Please design the magnet body of a holding brake. Its coil pulls a flat armature, 51 mm across, over a gap of 0.1 mm new and 0.2 mm worn, against six springs. Datum: the mounting face; angles from X, Y up.

- Housing bore 52.1. On a 46 mm circle: M2.5 screws at 15, 135 and 255 degrees, with their heads on the armature side, and a 2.5 mm pin at 195.
- Under the mounting face, spring tongues reach out to 18 mm radius and rise 0.2 mm.
- Shaft, 18 mm, through the middle.
- Wound bobbin: radii 14.6 to 19.85, 8.4 long.
- Coil terminal: 9.6 wide, 5 high, from 20.3 above the axis, between 2.1 and 6.5 from the datum.
- Springs 3.8 across, 16 N at 7.6 long.
- Three guide sleeves, 4.15 across, at 60, 180 and 300 degrees on the same circle, held by M2.5 screws.

Length may reach 13 mm. Yearly need: 30,000.

The body has to carry flux and has grooves and steps that all open along one axis. That suits pressing and sintering, from pure iron powder.

It is 11.6 mm long. A groove from 14.5 to 20 mm radius takes the bobbin and leaves 2.7 mm of iron behind it, which joins the two poles. The outer pole is 6 mm wide and holds everything else on the 46 mm circle. Spring pockets of 4.1 mm leave walls of 0.95 mm there, too thin to fill well with powder, so all the holes in that pole are drilled after sintering. The pockets are 7.5 mm deep: with the 0.1 mm gap, the springs work at 7.6 mm.

The sleeves sit in 1 mm counterbores, which place them. A gap in the outer pole, 9.8 mm wide with a step at 2.1 mm, seats the terminal. The back is relieved by 0.3 mm out to about 20 mm radius, so the tongues are free to rise. The pole face is ground after drilling, because the working gap is only 0.1 mm.

CAD program (build123d, mm):

```python
"""Brake body."""

from math import cos, hypot, radians, sin, tan
from build123d import *

FRONT_BEARING, FRONT_BEARING_AT = (15, 28, 7), 4.2  # 6902; the brake is stacked behind it
KEEPER_NIP = 0.2  # the front bearing stands so far above the housing's floor
COLLAR_AT = FRONT_BEARING_AT + FRONT_BEARING[2]
FLOOR = COLLAR_AT - KEEPER_NIP
KEEPER_THICK = 0.8
KEEPER_ROOM = (20.5, 0.3)
BRAKE_D, BRAKE_ID, BRAKE_LONG, COIL_GROOVE, BRAKE_BACK = 52, 19.4, 11.6, (14.5, 20), 3
BRAKE_CIRCLE, FIX_TURN, SLEEVE_TURN, SPRING_TURNS = 46, 15, 60, (38, 112)  # each three times round
BRAKE_PIN_TURN = 195
BRAKE_PIN_HOLE = 2.7
SPRING_POCKET = 4.1
SPRING_POCKET_DEEP = 7.5
BRAKE_TERMINAL = (9.6, 5, 4.4)
BRAKE_TERMINAL_FOOT = 20.3
SLEEVE_SEAT = 4.2
SLEEVE_SUNK = 1
BRAKE_AT = FLOOR + KEEPER_THICK
BRAKE_SOCKET_AT = 13.6
WAY_PITCH = 5
BRAKE_TERMINAL_AT = BRAKE_SOCKET_AT + WAY_PITCH / 2 - BRAKE_TERMINAL[2] / 2
THREAD = {2.5: (0.45, 2.05, 2.9), 3: (0.5, 2.5, 3.4)}
SLEEVE_TAP = (2.5, 5.6, 6.5)


def polar(r, angle):
    return r * cos(radians(angle)), r * sin(radians(angle))


def slope(long, draft):
    return long * tan(radians(draft))


def around(d, first, count):
    return [polar(d / 2, first + 360 * k / count) for k in range(count)]


def outline(points, z=0):
    """A polygon through (x, y) or (x, y, corner radius), anticlockwise, at height z."""
    with BuildSketch(Plane.XY.offset(z)) as sketch:
        Polygon(*[p[:2] for p in points], align=None)
        for radius in sorted({p[2] for p in points if len(p) > 2 and p[2]}):
            spots = [p[:2] for p in points if len(p) > 2 and p[2] == radius]
            fillet([v for v in sketch.vertices() if any(hypot(v.X - x, v.Y - y) < 1e-4 for x, y in spots)], radius)
    return sketch.sketch


def section(points):
    """The half section of a round piece, through (radius, z) or (radius, z, corner radius)."""
    return Plane.XZ * outline(points)


def tapped_hole(d, thread, drilled):
    """A countersunk, tapped blind hole that runs down from z = 0."""
    core = THREAD[d][1] / 2
    with BuildPart() as hole:
        revolve(section([(0, -drilled - slope(core, 20)), (core, -drilled), (core, -thread), (d / 2, -thread),
                         (d / 2, -0.2), (d / 2 + 0.2, 0), (0, 0)]), Axis.Z)
    return hole.part


FIXINGS, SLEEVES = around(BRAKE_CIRCLE, FIX_TURN, 3), around(BRAKE_CIRCLE, SLEEVE_TURN, 3)
SPRING_SPOTS = [spot for turn in SPRING_TURNS for spot in around(BRAKE_CIRCLE, turn, 3)]
BRAKE_PIN_SPOT = polar(BRAKE_CIRCLE / 2, BRAKE_PIN_TURN)


def coil_groove():
    """The groove between the poles, with the gap in the outer one that the coil's terminal stands in."""
    with BuildSketch() as groove:
        Circle(COIL_GROOVE[1])
        Rectangle(BRAKE_TERMINAL[0] + 0.2, BRAKE_D, align=(Align.CENTER, Align.MIN))
        Circle(COIL_GROOVE[0], mode=Mode.SUBTRACT)
    return groove.sketch


def brake_pot(long):
    """The brake body as pressed: two poles, a seat for the terminal, and room in its back for the spring tongues under the mounting face."""
    (room_r, room), seat = KEEPER_ROOM, BRAKE_TERMINAL_AT - BRAKE_AT
    with BuildPart() as pot:
        revolve(section([(BRAKE_ID / 2, room), (room_r - room, room), (room_r, 0), (BRAKE_D / 2 - 0.6, 0), (BRAKE_D / 2 - 0.2, 0.4), (BRAKE_D / 2, 0.4),
                         (BRAKE_D / 2, long), (BRAKE_ID / 2, long)]), Axis.Z)
        extrude(Pos(0, 0, BRAKE_BACK) * coil_groove(), long, mode=Mode.SUBTRACT)
        step = outline([(BRAKE_TERMINAL_FOOT, seat), (BRAKE_D, seat), (BRAKE_D, BRAKE_BACK), (BRAKE_TERMINAL_FOOT - slope(BRAKE_BACK - seat, 5), BRAKE_BACK)])
        extrude(Plane.YZ * step, BRAKE_TERMINAL[0] / 2 + 0.1, both=True, mode=Mode.SUBTRACT)
    return pot.part


with BuildPart() as body:
    add(brake_pot(BRAKE_LONG))
    with Locations((*BRAKE_PIN_SPOT, BRAKE_LONG)):
        Hole(BRAKE_PIN_HOLE / 2, BRAKE_LONG)
    with Locations(*[(x, y, BRAKE_LONG) for x, y in SPRING_SPOTS]):
        Hole(SPRING_POCKET / 2, SPRING_POCKET_DEEP)
    with Locations(*[(x, y, BRAKE_LONG) for x, y in FIXINGS]):
        Hole(THREAD[2.5][2] / 2, BRAKE_LONG)
    with Locations(*[(x, y, BRAKE_LONG) for x, y in SLEEVES]):
        Hole(SLEEVE_SEAT / 2, SLEEVE_SUNK)
        add(tapped_hole(*SLEEVE_TAP), mode=Mode.SUBTRACT)

result = body.part
```
